Depths are taken from the face of a chamber port, ISO-F 160 with 153 mm bore and eight M10 places on a 200 mm circle, one of them covered by a frame rail 95 mm from the axis and up to 25 mm deep. Bolted to it is this casing of a turbomolecular pump, 1,000 a year, which carries 18 kg in any position plus 150 N on a cooler 194 mm off the axis, holds 1 bar, and surrounds a 156 mm rotor at 48,000 rpm. It must clamp a 167.9 mm stator stack, whose top lies 8 mm down, onto a base with a 173.9 mm sealed spigot from 154 mm and a shoulder with six M6 threads on 196 mm at 163 mm, 30°, 90° and 150° either side of the rail; it also takes a 152.6 mm debris screen with snap ring, and a cooler bracket with four M5 screws on 196 mm, 15° and 45° either side of the rail.

The rail, the bolts and the stack set this shape. It is turned from thick 6061-T6 tube; flat, slots and holes follow.

- **Flange:** it is cut flat 92 mm from the axis, 3 mm short of the rail. Seven open 11 mm slots take the bolts sideways.
- **Neck:** 176 mm across and 55 mm long, it leaves 100 − 88 = 12 mm from bolt axis to wall, enough for a 22 mm socket. The 182 mm barrel would leave 9 mm.
- **Clamp:** an inner shoulder presses on the stack while the foot stays 0.6 mm off the base, so the screws always load the stack.
- **Mouth:** at 174 mm the sealing land passes clear of the stack, which a funnel then guides into the 168 mm bore.
- **Strength:** the 150 N on the cooler bend the 4 mm neck wall with only 150 × 194 / 90,900 = 0.3 MPa. Whether it contains a burst rotor needs a test.

CAD program (build123d, mm):

```python
"""Envelope. Z points up to the chamber port, whose face lies at z = HEIGHT; the frame rail is towards -Y."""

from math import cos, radians, sin
from build123d import *

BASE_D = 210
HEIGHT = 283
INLET_D, INLET_T, INLET_BORE = 225, 16, 153  # ISO-F 160
SLOTS, SLOT_W, SLOT_CIRCLE, SLOT_BREAK, FLAT = 8, 11, 200, 1, 92  # special flange: open slots at the ISO-F 160 bolt places, one lost to the flat
NECK_D, NECK_H = 176, 55  # its length gives a socket room behind the inlet bolts
BASE_TOP = 120
STACK_TOP = 275
STACK_D = 168
MOUTH_D, MOUTH_LEAD, FUNNEL_Z = 174, (176, 123.5), (130, 135)  # the seal's land passes clear of the stack, which a funnel centres
BARREL_D, FOOT_TOP, FOOT_GAP = 182, 132, 0.6  # the screws clamp through the stack, however its heights add up
FOOT_CIRCLE = 196
FOOT_SCREWS = 6
CLEAR = {3: 3.4, 4: 4.5, 5: 5.5, 6: 6.6}  # clearance holes, by thread
SHEET = 0.5  # thickness of the debris screen
SCREEN_Z = 277
SCREEN_LEDGE = 150
SNAP_SEAT, SNAP_GROOVE = 154.6, 1  # the ring springs against the groove's floor
BRACKET_ANGLES = (225, 255, 285, 315)


def polar(r, angle):
    return r * cos(radians(angle)), r * sin(radians(angle))


def circle_of(d, count, start=0):
    return [polar(d / 2, start + 360 * i / count) for i in range(count)]


FOOT_HOLES = circle_of(FOOT_CIRCLE, FOOT_SCREWS)
BRACKET_HOLES = [polar(FOOT_CIRCLE / 2, a) for a in BRACKET_ANGLES]


def groove(d, root, z, width):
    return [(d, z), (root, z), (root, z + width), (d, z + width)]


INLET_Z = HEIGHT - INLET_T
ENVELOPE = ([(BASE_D, BASE_TOP + FOOT_GAP, 0.5), (BASE_D, FOOT_TOP), (BARREL_D, FOOT_TOP), (BARREL_D, INLET_Z - NECK_H),
             (NECK_D, INLET_Z - NECK_H), (NECK_D, INLET_Z), (INLET_D, INLET_Z), (INLET_D, HEIGHT, 0.5)],
            [(MOUTH_LEAD[0], BASE_TOP + FOOT_GAP), (MOUTH_D, MOUTH_LEAD[1]), (MOUTH_D, FUNNEL_Z[0]), (STACK_D, FUNNEL_Z[1]),
             (STACK_D, STACK_TOP), (SCREEN_LEDGE, STACK_TOP), (SCREEN_LEDGE, SCREEN_Z), (INLET_BORE, SCREEN_Z),
             *groove(INLET_BORE, SNAP_SEAT, SCREEN_Z + SHEET, SNAP_GROOVE), (INLET_BORE, HEIGHT, 0.3)])
DOWN = (Align.CENTER, Align.CENTER, Align.MAX)


def turned(section):
    """A section revolved about Z."""
    points = section[0] + section[1][::-1]
    with BuildPart() as part:
        with BuildSketch(Plane.XZ) as half:
            Polygon(*[(p[0] / 2, p[1]) for p in points], align=None)
            for d, z, size in (p for p in points if len(p) == 3):
                (chamfer if size > 0 else fillet)(half.vertices().sort_by_distance((d / 2, z, 0))[0], abs(size))
        revolve(axis=Axis.Z)
    return part.part


def holes(face, places, d, depth):
    """Sinks holes into the part being built, from a plane that faces out of it."""
    with Locations(face), Locations(*places):
        Cylinder(d / 2, depth, align=DOWN, mode=Mode.SUBTRACT)


def top(z):
    return Plane.XY.offset(z)


with BuildPart() as envelope:
    add(turned(ENVELOPE))
    with BuildSketch(top(INLET_Z)):
        with PolarLocations(INLET_D / 2, SLOTS):
            SlotCenterToCenter(INLET_D - SLOT_CIRCLE, SLOT_W)
            RegularPolygon(SLOT_W / 2 + SLOT_BREAK, 4)
        with Locations((0, -FLAT)):
            Rectangle(INLET_D, INLET_D / 2, align=(Align.CENTER, Align.MAX))
    extrude(amount=INLET_T, mode=Mode.SUBTRACT)
    holes(top(FOOT_TOP), FOOT_HOLES, CLEAR[6], FOOT_TOP - BASE_TOP)
    holes(top(FOOT_TOP), BRACKET_HOLES, 5, FOOT_TOP - BASE_TOP)

result = envelope.part
```
